The round gear housing in a robot's elbow is open at the rear and has to be closed oil-tight round an 80 mm sleeve that turns on its axis and ends 14 mm behind the housing's seat face. That face lies in a recess 238 mm across, with a 200 mm H7 bore 10 mm deep and eight M5 threads on a 217 mm circle; a lip seal of 80 x 100 x 10 mm runs on the sleeve. Two sheet brackets for a valve box, under 3 kg in all, fasten to the back with M5 screws at 120 x 100 mm, centred 19 mm below the axis. Filling raises the oil to 0.2 bar, and 3,000 are needed yearly.

Seal bore and pilot must share one axis, or the lip wears on one side. That makes this a turned part, in 6061, anodised against coolant.

The flange is 232 mm across and 14 mm thick, so its back ends level with the sleeve. A 199.86 mm pilot enters the housing by 7 mm and carries an O-ring in a 2.1 mm groove. Inside, the pilot is hollowed to 186 mm, which takes weight out and leaves a wall of 6.9 mm. The seal sits in a 100 mm bore, 10.5 mm deep, against a shoulder with an 84 mm hole.

The oil pushes on the ring between the sleeve and the 200 mm bore with 0.02 MPa x 26,400 mm² = 530 N, or 66 N a screw, which M5 carries easily. The four bracket threads are blind, 9 mm deep in 15 mm of metal, because oil stands behind them.

The part in FreeCAD (millimetres):

```python
"""Drum cover. z runs along the sleeve's axis into the housing, whose seat face lies at z = 120; y points up."""

import math
import FreeCAD as App
import Part
from FreeCAD import Vector

Z = Vector(0, 0, 1)


def polar(radius, angle):
    return radius * math.cos(math.radians(angle)), radius * math.sin(math.radians(angle))


def corners(length, width):
    return [(i * length / 2, j * width / 2) for i, j in ((1, 1), (-1, 1), (-1, -1), (1, -1))]


# M5 screws
PITCH = 0.8  # ISO 261 coarse
CLEAR = 5.5  # ISO 273 medium
SINK = 10
WIDE_PLAY = 0.14
EDGE = 0.4
GLAND_DEPTH = 1.15
GLAND_W = 2.1
DRUM_REAR = 120
DRUM_COVER_X = 106
DRUM_COVER_HOLES = [polar(217 / 2, 22.5 + 360 * k / 8) for k in range(8)]
COVER_DROP, FRAME_PLACES = 19, corners(120, 100)
DRUM_COVER_TAPS = [(x, y - COVER_DROP) for x, y in FRAME_PLACES]


def half_section(points):
    """A closed outline of (radius, z), to revolve about Z."""
    line = [Vector(r, 0, z) for r, z in points]
    return Part.Face(Part.makePolygon(line + line[:1]))


def hole(places, steps):
    """Cylinders of the given diameters and depths, from the mouth of each hole."""
    return [Part.makeCylinder(d / 2, depth, Vector(x, y, DRUM_COVER_X), Z) for x, y in places for d, depth in steps]


spigot = (200 - WIDE_PLAY) / 2
gland = 200 / 2 - GLAND_DEPTH

outside = [
    (116 - EDGE, DRUM_COVER_X),
    (116, DRUM_COVER_X + EDGE),
    (116, DRUM_REAR - EDGE),
    (116 - EDGE, DRUM_REAR),
    (spigot, DRUM_REAR),
    (spigot, 122.5),
    (gland, 122.5),
    (gland, 122.5 + GLAND_W),
    (spigot, 122.5 + GLAND_W),
    (spigot, 127 - EDGE),
    (spigot - EDGE, 127),
]
inside = [
    (50 + EDGE, DRUM_COVER_X),
    (50, DRUM_COVER_X + EDGE),
    (50, 116.5),
    (42 + EDGE, 116.5),
    (42, 116.5 + EDGE),
    (42, 121 - EDGE),
    (42 + EDGE, 121),
    (93, 121),
    (93, 127 - EDGE),
    (93 + EDGE, 127),
]

cover = half_section(outside + inside[::-1]).revolve(Vector(0, 0, 0), Z, 360)
clear_holes = hole(DRUM_COVER_HOLES, [(SINK, 5.5), (CLEAR, 14)])
taps = hole(DRUM_COVER_TAPS, [(5, 9), (5 - PITCH, 9 + 2 * PITCH)])

result = cover.cut(clear_holes + taps).removeSplitter()
Part.show(result)
```
